When a dentist presses the handpiece's button, this part spreads the two spring fingers of a turbine's bur chuck, which then stands still. Distances start at the rear face of a fixed cross strip, 1.6 mm wide and 0.2 mm thick. Behind it, a ring of 2.08 mm bore, with a 0.1 mm, 45° chamfer at its front, guides the part for 1.7 mm and must keep it in. The button rests 2.7 mm behind and travels 0.9 mm.

The fingers end 0.3 mm ahead, in a 2.53 mm bore. The slit between them is 0.7 mm wide, opening to 0.79 mm at its mouth, with a 1.60 mm shank down its middle. In the empty chuck the fingers rest on this part, each tip sprung 0.055 mm out; a shank springs them clear of it. Each finger must lift 0.1 mm, for 40 N at most. A spring of 1.4 mm outside pushes back from the strip and needs 1.6 mm of length. Speeds reach 500,000 rpm; 10,000 a year.

Strip and shank block the middle, so the part is a fork: two wedges 1.7 mm apart inside, on a 2.06 mm stem. The flanks include 24°, so from its rest in the empty chuck a 0.5 mm stroke lifts each finger 0.5 × tan 12° = 0.106 mm. Their slope of 0.21 beats a friction of 0.15, so the fingers push the wedges back.

Behind the tips the wedges widen to 2.3 mm across their backs. A cone there rests in the ring's chamfer and keeps the plunger in. The necks are only 0.18 mm thick and carry the wedges' mass at speed, so the wedges taper outside to 2.0 mm at the tips. The tips are 0.75 mm wide and enter the mouth freely.

A 1.45 mm pocket, 1.6 mm deep, holds the spring. The button meets a dome.

Stainless 420 is turned, drilled and forked, then hardened, ground on stem and flanks, and polished.

The part in CadQuery (millimetres):

```python
"""Plunger. A domed stem for the button, and two wedges that straddle the cross strip, here called the seat. Their coned backs rest in the retaining ring.
z runs toward the fingers from the fork's floor, which rests 0.5 mm behind the strip's rear face."""

from math import atan2, cos, radians, sin, tan
import cadquery as cq

EDGE, CHAMFER = 0.05, 0.1
COLLAR_L = 0.7
BUR_IN = 9.9
BUSH_L = 1
COLLET_L = 8.05
SLIT_W = 0.7
LEAD_ANGLE = 15
RAMP_L, RAMP_ANGLE = 0.3, 8.5  # the slit's mouth lies flat on the wedges at full stroke
STROKE = 0.5
WEDGE_ANGLE = 24
REST_LIFT = 0.055  # of a finger's tip, which rests on the wedges while the chuck is empty; a shank lifts it clear
WEDGE_L, FORK_D, FORK_W = 1.15, 2.3, 1.7  # the fork clears seat and shank
FORK_TIP_D = 2  # the wedges taper outside, since their necks carry their mass at speed
SEAT_T = 0.2
RETAINER_BORE = 2.08
STEM_D, STEM_L, DOME_H = RETAINER_BORE - 0.02, 1.95, 0.35
POCKET_D, POCKET_L = 1.45, 1.6  # the spring lies mostly in the stem, behind the wedges
COLLET_X = -COLLAR_L - BUSH_L - EDGE - COLLET_L
SEAT_X = -BUR_IN - SEAT_T
PLUNGER_X = SEAT_X - STROKE
WEDGE_SLOPE, RAMP_SLOPE = (tan(radians(a)) for a in (WEDGE_ANGLE / 2, RAMP_ANGLE))
RAMP_H = RAMP_L * RAMP_SLOPE
WEDGE_ROOT = SLIT_W + 2 * (RAMP_H + REST_LIFT + WEDGE_SLOPE * (COLLET_X - PLUNGER_X))
WEDGE_TIP = WEDGE_ROOT - 2 * WEDGE_L * WEDGE_SLOPE
CONE_AT, CONE_L = STROKE - CHAMFER - (RETAINER_BORE - STEM_D) / 2, (FORK_D - STEM_D) / 2
DOME_R = ((STEM_D / 2) ** 2 + DOME_H**2) / (2 * DOME_H)
DOME_MID = atan2(DOME_H, STEM_D / 2)  # half the dome's angle from apex to edge

body = (
    cq.Workplane("XZ")
    .moveTo(0, -STEM_L)
    .threePointArc(
        (DOME_R * sin(DOME_MID), DOME_R * (1 - cos(DOME_MID)) - STEM_L),
        (STEM_D / 2, DOME_H - STEM_L),
    )
    .lineTo(STEM_D / 2, CONE_AT)
    .lineTo(FORK_D / 2, CONE_AT + CONE_L)
    .lineTo(FORK_TIP_D / 2, WEDGE_L)
    .lineTo(0, WEDGE_L)
    .close()
    .revolve(360, (0, 0, 0), (0, 1, 0))
)
wedge = (
    cq.Workplane("XZ")
    .polyline([
        (-FORK_D / 2, -2 * STEM_L),
        (FORK_D / 2, -2 * STEM_L),
        (FORK_D / 2, 0),
        (WEDGE_ROOT / 2, 0),
        (WEDGE_TIP / 2, WEDGE_L),
        (-WEDGE_TIP / 2, WEDGE_L),
        (-WEDGE_ROOT / 2, 0),
        (-FORK_D / 2, 0),
    ])
    .close()
    .extrude(FORK_D, both=True)
)
fork_gap = cq.Workplane("XY").box(FORK_D, FORK_W, WEDGE_L, centered=(True, True, False))
pocket = cq.Workplane("XY").circle(POCKET_D / 2).extrude(-POCKET_L)

result = body.intersect(wedge).cut(fork_gap).cut(pocket)
```
